Twenty times a year a tube-framed bench needs a bottom for its two equipment cabinets, lying on the frame's lower ring. Count x from the bench's middle and y from the frame's front face. The ring is 1,196 mm wide and 708 deep, of tubes 50 wide, and open in front of the knee space; two more tubes run from front to back at x = -270 and 197. The operator's knee space, x = -245 to 172 and y = 0 to 433, stays open. Posts rise from the ring: 75 × 50 mm at the four corners, and 50 × 50 mm centred at x = -270 and 197, y = 25 and 408, and at x = ±573, y = 408. A 6.5 kg computer is screwed down with M4 at x = 262 and 482, y = 103 and 363. A 0.5 kg valve block is fixed at x = -155 and -85, y = 563. The air is dry, with some dust.

The load is light and tubes support every edge but the one behind the knee space, so one flat sheet is enough: 1.5 mm DC01, laser-cut, stitched to the tubes and coated with the frame. One piece also ties the two cabinets together behind the knee space.

The outline stays 6 mm inside the frame's side and rear faces, and 6 mm back from the faces of the tubes beside the knee space. That leaves a ledge for the weld and keeps the cut edge away from the panels and the operator's legs. At the front it starts at y = 23, so it laps the tube by 27 mm.

The posts are welded to the ring, not to the sheet, so the sheet is cut away round them: 1 mm clear at the corner posts, and 1 mm at the sides and 2 mm front and back at the others.

Six 5.4 mm holes take clinch nuts M4 from below. Computer and valves can then be screwed in from above, where there is room for a key.

CAD program (OpenSCAD, mm):

```openscad
// Floor. Its underside is z = 0; x counts from the bench's middle, and y = 0 lies 333 mm behind the frame's front face.

$fn = 96;
eps = 0.01;

CLINCH_HOLE = 5.4;

HALF_WIDTH = 600;
RIM_T = 2;
FRAME_X = HALF_WIDTH - RIM_T;
Y_FRONT = -333;
Y_BACK = 375;
TUBE = 50;
POST_W = 75;
SIDE_X = FRAME_X - TUBE / 2;
FRONT_RAIL_Y = Y_FRONT + TUBE / 2;
REAR_RAIL_Y = Y_BACK - TUBE / 2;
KNEE_X = [-245, 172];  // the knee opening's two sides
KNEE_POST_X = [KNEE_X[0] - TUBE / 2, KNEE_X[1] + TUBE / 2];
MID_POST_Y = 75;
KNEE_BACK_Y = MID_POST_Y + TUBE / 2;
SHEET_T = 1.5;
FLOOR_Y = -310;
FLOOR_INSET = 6;
PC_AT = [372, -100];
PC_HOLES = [220, 260];
VALVES_AT = [-120, 230];
VALVE_HOLES = 70;

// A rectangle between the two values of x and y.
module block(x, y) {
    translate([x[0], y[0]])
        square([x[1] - x[0], y[1] - y[0]]);
}

// Its children at every point with one of xs and ys.
module grid(xs, ys) {
    for (x = xs, y = ys)
        translate([x, y])
            children();
}

linear_extrude(SHEET_T)
    difference() {
        block([-FRAME_X + FLOOR_INSET, FRAME_X - FLOOR_INSET], [FLOOR_Y, Y_BACK - FLOOR_INSET]);

        // knee opening
        block([KNEE_X[0] - FLOOR_INSET, KNEE_X[1] + FLOOR_INSET], [FLOOR_Y - eps, KNEE_BACK_Y + 2]);

        // corner posts
        grid([-1, 1] * (FRAME_X - POST_W / 2), [FRONT_RAIL_Y, REAR_RAIL_Y])
            square([POST_W + 2, TUBE + 2], center = true);

        // knee posts and middle side posts
        grid(KNEE_POST_X, [FRONT_RAIL_Y, MID_POST_Y])
            square([TUBE + 2, TUBE + 4], center = true);
        grid([-SIDE_X, SIDE_X], [MID_POST_Y])
            square([TUBE + 2, TUBE + 4], center = true);

        // clinch holes for the PC and the valves
        translate(PC_AT)
            grid([-1, 1] * PC_HOLES[0] / 2, [-1, 1] * PC_HOLES[1] / 2)
                circle(d = CLINCH_HOLE);
        translate(VALVES_AT)
            grid([-1, 1] * VALVE_HOLES / 2, [0])
                circle(d = CLINCH_HOLE);
    }
```
